This part joins the slewing fork of a load manipulator to its spindle. Forty are needed a year, for indoor use.

Datum is the slewing axis and the spindle's top face. That face is 220 mm across, with a spigot of 119.8 mm, 12 mm high, and twelve M20 threads, 40 mm deep, on a 170 mm circle. The spindle is hollow, and an air hose 21 mm thick comes up through it into the fork.

On top stand the fork's two side plates, 12 mm thick, to be welded. Their outer faces are 380 mm apart, and they run from 200 mm behind the axis to 190 mm ahead. A cross plate between them, a lashing eye at the front edge and a buffer block underneath are welded on too. A brake hanger bolts on behind with two M12 screws 170 mm apart, 18 mm above the spindle's top face; its front face stands 215 mm behind the axis.

The worst working load is 40 kN m of fore-and-aft tilt, with 19 kN downward.

The tilt has to get from two side plates at the edges to a 170 mm bolt circle in the middle, so this is a plate in bending.

In normal work each side plate brings 20 kN m over about 340 mm, or 59 kN at its end, 93 mm outside the bolt circle. Over 200 mm of width, less two screw holes, a 40 mm plate sees about 150 MPa where the seat thins it to 38. A 25 mm plate would see about 400 and yield.

I plasma cut it from S355, 415 x 400 mm. That leaves 10 mm beside each side plate for a weld, and puts the rear edge at the hanger's face. A seat of 230 mm is milled 2 mm into the underside, with a 120 mm register for the spigot.

Twelve 22 mm holes take the M20 screws, at 4 x 40/(12 x 0.17) = 78 kN for the most loaded. They are drilled in a jig after welding, as are the two M12 threads in the rear edge.

CAD program (build123d, mm):

```python
"""Fork foot. z = 0 is the plate's underside, 2 mm below the spindle's top face; x points ahead."""

import math
from build123d import *

CLEAR = {5: 5.5, 6: 6.6, 8: 9, 10: 11, 12: 13.5, 14: 15.5, 16: 17.5, 20: 22, 24: 26}  # ISO 273, medium
FACE_STOCK = 2  # joint faces are milled so far into the plate
SPINDLE_SPIGOT = 120
NECK_PCD = 170
NECK_SCREWS = 12
FOOT_T = 40
FOOT_FRONT = 200
FOOT_BACK = 215
FOOT_W = 400
FOOT_SEAT = 230  # the milled seat of the spindle
HANGER_PITCH = 170
FLIP = Rot(180, 0, 0)
BEHIND = Rot(0, -90, 0)


def sin(a):
    return math.sin(math.radians(a))


def cos(a):
    return math.cos(math.radians(a))


def ring(d, n, start=0):
    return [(d / 2 * cos(start + 360 * k / n), d / 2 * sin(start + 360 * k / n)) for k in range(n)]


def outline(*corners):
    """A polygon; a third number rounds that corner."""
    with BuildSketch() as sketch:
        Polygon(*[c[:2] for c in corners], align=None)
        for x, y, radius in (c for c in corners if len(c) > 2):
            fillet(sketch.vertices().sort_by_distance((x, y, 0))[0], radius)
    return sketch.sketch


def oblong(x0, x1, y0, y1, r=0):
    return outline(*[(x, y, r) if r else (x, y) for x, y in ((x0, y0), (x1, y0), (x1, y1), (x0, y1))])


NECK_HOLES = ring(NECK_PCD, NECK_SCREWS, 15)

with BuildPart() as part:
    extrude(oblong(-FOOT_BACK, FOOT_FRONT, -FOOT_W / 2, FOOT_W / 2, 12), FOOT_T)
    with Locations(FLIP):
        CounterBoreHole(SPINDLE_SPIGOT / 2, FOOT_SEAT / 2, FACE_STOCK)
    with Locations(*NECK_HOLES):
        Hole(CLEAR[20] / 2)
    with Locations(*[Pos(-FOOT_BACK, side * HANGER_PITCH / 2, FOOT_T / 2) * BEHIND for side in (1, -1)]):
        Hole(6, 26)

result = part.part
```
